Robot fingertips of painted cast aluminium are too slippery and hard to hold tools, boxes and glassware. This part gives them grip.

- Datum: the last finger joint, with distances along the finger and from its middle plane.
- The fingertip is a rounded bone 22.8 mm long. It is thickest 9 mm from the joint: 13.8 mm wide and 12.6 mm deep.
- On the gripping side it is cut down to a flat seat, 2.8 mm from the middle plane. The seat begins at a square step 5 mm from the joint and runs out through the rounded end.
- The same seat is on four fingers and a thumb, on both hands.
- Pressing force: 10 N at a finger, 15 N at the thumb.
- Indoors, with skin oil and cleaning alcohol.
- 1,000 a year.

Silicone grips dry things well and stands alcohol, and at 1,000 a year a small press mould pays for itself.

The pad restores what the seat took off the finger. Its outside follows the bone's own rounded form, moved out by 0.4 mm, so that the rubber touches an object before the paint does. It runs on into the rounded end, where small things are pinched. At its thickest it has 3.9 mm of rubber, enough to give way round an edge at 10 to 15 N.

The back is one flat face. That makes the mould simple, with a hollow half and a plain half, and gives the glue an even bed. The pad begins 5.2 mm from the joint, which leaves 0.2 mm to the step for moulding scatter. Because all ten seats are alike, one cavity shape serves every finger and thumb.

The part in build123d (millimetres):

```python
"""Tip pad."""

import math
from bisect import bisect
from functools import cache
from itertools import accumulate
from build123d import *

DOWN = (0, 0, -1)
LEFT = (1, 0, 0)
DRAFT = 1.5
PHALANGES = {"Finger": (36, 25, 21), "Thumb": (25, 8, 0)}  # the first, the middle one, and the last one's fixed bend
FIRST_ROWS = ((0, 6.4, 6), (0.45, 7.5, 7.5), (1, 6.7, 6.9))  # share of its length, half its depth and width
TIP_ROWS = ((-2.5, 3.8, 4.2), (3, 6, 6.4), (9, 6.3, 6.9), (16, 5.3, 6.1), (20, 3.8, 4.5), (22.3, 1.9, 2.3), (22.8, 0.7, 0.9))  # from the last joint
FINGER_FULLNESS, PAD_SEATS, PAD_PROUD = 2.3, ((-5, -11, -27), (-2.8, -5, -30)), 0.4  # y, and z of both ends, on the first and the last phalanx
JOINT_R = 6.4
RUN = 0.2  # play in cast and printed pockets


def block(xs, ys, zs):
    return Solid.make_box(*(abs(b - a) for a, b in (xs, ys, zs)), Plane(origin=(min(xs), min(ys), min(zs))))


def section(x, y0, y1, z0, z1, n, mid, slope):
    """The outline across X at x, widest at z = mid. n: 2 an ellipse, 3 full, 6 nearly square. Both halves lean in from mid by slope, the draft."""
    y, half, edges = (y0 + y1) / 2, (y1 - y0) / 2, []
    for high in (z1 - mid, z0 - mid):
        lean = min(slope * abs(high), 0.6 * half)
        turns = [k * math.pi / 400 for k in range(401)]
        rise = [abs(math.sin(t)) ** (2 / n) if 0 < k < 400 else 0 for k, t in enumerate(turns)]
        fine = [Vector(x, y + (half - lean * r) * math.copysign(abs(math.cos(t)) ** (2 / n), math.cos(t)), mid + high * r) for t, r in zip(turns, rise)]
        run = [0, *accumulate((b - a).length for a, b in zip(fine, fine[1:]))]
        marks = [(bisect(run, s := run[-1] * k / 12) - 1, s) for k in range(1, 12)]
        points = [fine[0], *(fine[i] + (fine[i + 1] - fine[i]) * ((s - run[i]) / (run[i + 1] - run[i])) for i, s in marks), fine[-1]]
        ways = [Vector(0, -lean, way * high).normalized() * (run[-1] / 12) for way in (1, -1)]
        edges.append(Edge.make_spline(points, ways, parameters=list(range(13)), scale=False))
    return Wire(edges)


def cushion(row):
    """Rows that close the start of a link as a barrel about Y with rounded rims."""
    x, y0, y1, z0, z1, n = row
    rows = []
    for f in (0.2, 0.3, 0.4, 0.5, 0.6, 0.7, 0.8, 0.87, 0.93, 0.97, 0.99):
        out = math.sqrt(1 - f * f)
        wide = (1 - out**n) ** (1 / n)
        rows.append((x - z1 * out, y0 * wide, y1 * wide, z0 * f, z1 * f, 2 + (n - 2) * f**0.5))
    return rows


def even(rows, count):
    """Rows at even steps, on curves that pass through the given ones and never overshoot them."""
    steps = [math.hypot(b[0] - a[0], max(abs(v - u) for u, v in zip(a[1:], b[1:]))) for a, b in zip(rows, rows[1:])]
    rates = [[(v - u) / h for u, v in zip(a, b)] for a, b, h in zip(rows, rows[1:], steps)]
    slopes = [rates[0], *([2 * p * q / (p + q) if p * q > 0 else 0 for p, q in zip(a, b)] for a, b in zip(rates, rates[1:])), rates[-1]]
    out = []
    for i in range(count):
        s, k = i * sum(steps) / (count - 1), 0
        while k < len(steps) - 1 and s > steps[k]:
            s, k = s - steps[k], k + 1
        t, h = s / steps[k], steps[k]
        weights = ((1 + 2 * t) * (1 - t) ** 2, t * (1 - t) ** 2 * h, t * t * (3 - 2 * t), t * t * (t - 1) * h)
        out.append([sum(w * v for w, v in zip(weights, values)) for values in zip(rows[k], slopes[k], rows[k + 1], slopes[k + 1])])
    return out


def body(rows, wall=0, barrel=False, draft=DRAFT, count=20, drift=0):
    """A smooth solid that hangs down -z through rows (distance, y0, y1, x0, x1, n); with wall, the room inside it. Its widest line drifts along x."""
    rows = [(r[0], r[1] + wall, r[2] - wall, r[3] + wall, r[4] - wall, r[5]) for r in rows]
    hanging = Plane(origin=(0, 0, 0), x_dir=DOWN, z_dir=LEFT)
    rows = even(cushion(rows[0]) + rows if barrel else rows, count)
    return Solid.make_loft([hanging * section(*row, drift * row[0], math.tan(math.radians(draft))) for row in rows])


def phalanx(rows):
    """A rounded bone through rows of distance, half depth and half width."""
    return body([(at, -deep, deep, -wide, wide, FINGER_FULLNESS) for at, deep, wide in rows], draft=0, count=2 * len(rows))


def pad_seat(last, play=0):
    y, start, end = PAD_SEATS[last]
    return block((-10, 10), (y, -12), (start - play, end + play))


def first_station(kind, share):
    """How far from the knuckle a share of the first phalanx lies."""
    return 2 + share * (PHALANGES[kind][0] + JOINT_R - 1)


@cache
def first_bone(kind):
    return phalanx([(first_station(kind, share), deep, wide) for share, deep, wide in FIRST_ROWS])


def pad_form(last):
    return (phalanx(TIP_ROWS) if last else first_bone("Finger")).moved(Pos(0, -PAD_PROUD, 0))


@cache
def make_grip_pad(last):
    with BuildPart() as pad:
        add(pad_form(last))
        add(pad_seat(last, RUN), mode=Mode.INTERSECT)
    return pad.part


result = make_grip_pad(True)
```
